A deck winch on an unmanned boat winds two 3 mm sheets on one drum, and nobody is there to clear a tangle. This part closes over the drum and must keep a slack sheet in its groove. From the crown of the hatch under the winch, the drum's flanges are 130 mm in diameter and lie between 14 and 36 mm up; the fixed base is 132 mm in diameter and 9 mm high, with three M3 threads in its rim, 5 mm up, at 90, 200 and 340° from the bow, counted toward port. One sheet leaves aft, 20 mm up and 19 mm to starboard; the other leaves forward, 30 mm up and 38 mm to port, and runs down to an eye 11 mm up, 228 mm ahead of the drum's axis. It stands in sun and salt spray, inside a clear circle of 142 mm, and 12 are made a year.

A sheet jumps its groove if it can slip past a flange's edge. The cover's inside radius is 66.2 mm against the flanges' 65, so the gap is 1.2 mm and a 3 mm cord can't enter it.

The same bore slides over the base with 0.2 mm of clearance, which centres the cover on the drum.

It is printed in PA12 powder and painted against the sun. At 12 a year this saves a mould, and the two ports at different heights cost nothing extra.

The outside is 140 mm in diameter, which leaves a wall of 3.8 mm. The top is 3 mm thick, 42 mm above the hatch's crown, and clears the drum by 3 mm. Its rim is rounded to 5 mm, so a loose line slides off.

Each port is a slot of 22 × 7 mm, wide enough for the sheet to shift sideways as it winds. On a straight way from drum to eye the forward sheet would cross the wall about 25 mm up, but its port begins at 26.5 mm, so the sheet bears on the port's lower edge, and a sharp edge would chafe it. A lower port would open over the flange between the two grooves, where a slack sheet could cross. Instead, the outer edges of both ports are rounded to 2 mm, and smoothed before the cover is painted. Three screws from the side hold the cover.

The model, in build123d:

```python
"""Winch cover. Shrouds the drum's flanges so closely that a slack sheet can't leave its groove."""

from build123d import *

WINCH_D = 140
WINCH_H = 42
WINCH_BASE_D = 132
GROOVE_W = 7
GROOVE_Z = (20, 30)
COVER_SCREW_Z, COVER_SCREW_TURNS = 5, (90, 200, 340)
PORT_Y = (-19, 38)
PORT_ROUND = 2  # on the ports' outer edges, which are smoothed before painting
UP = (Align.CENTER, Align.CENTER, Align.MIN)
COVER_SCREWS = [Rot(0, 0, a) * Pos(WINCH_D / 2, 0, COVER_SCREW_Z) * Rot(0, 90, 0) for a in COVER_SCREW_TURNS]


def drills(d, places, depth=40):
    """Plain holes through thin work, one along the z of each place."""
    return [place * Solid.make_cylinder(d / 2, depth, Plane.XY.offset(-depth / 2)) for place in places]


def port_rims(shape):
    """The ports' outer edges, which the sheets bear on."""
    on_wall = lambda p: Vector(p.X, p.Y).length > WINCH_D / 2 - 0.1 and 10 < p.Z < 35
    return shape.edges().filter_by(lambda edge: all(on_wall(p) for p in edge.positions([0, 0.5, 1])))


with BuildPart() as cover:
    with Locations((0, 0, 1.5)):
        Cylinder(WINCH_D / 2, WINCH_H - 1.5, align=UP)
    fillet(cover.edges().sort_by(Axis.Z)[-1], 5)
    Cylinder(WINCH_BASE_D / 2 + 0.2, WINCH_H - 3, align=UP, mode=Mode.SUBTRACT)
    for way, y, z in zip((-1, 1), PORT_Y, GROOVE_Z):
        with BuildSketch(Plane.YZ.offset(way * 20)):
            with Locations((y, z)):
                SlotOverall(22, GROOVE_W)
        extrude(amount=way * WINCH_D / 2, mode=Mode.SUBTRACT)
    fillet(port_rims(cover), PORT_ROUND)
    add(drills(3.4, COVER_SCREWS, 12), mode=Mode.SUBTRACT)

result = cover.part
```
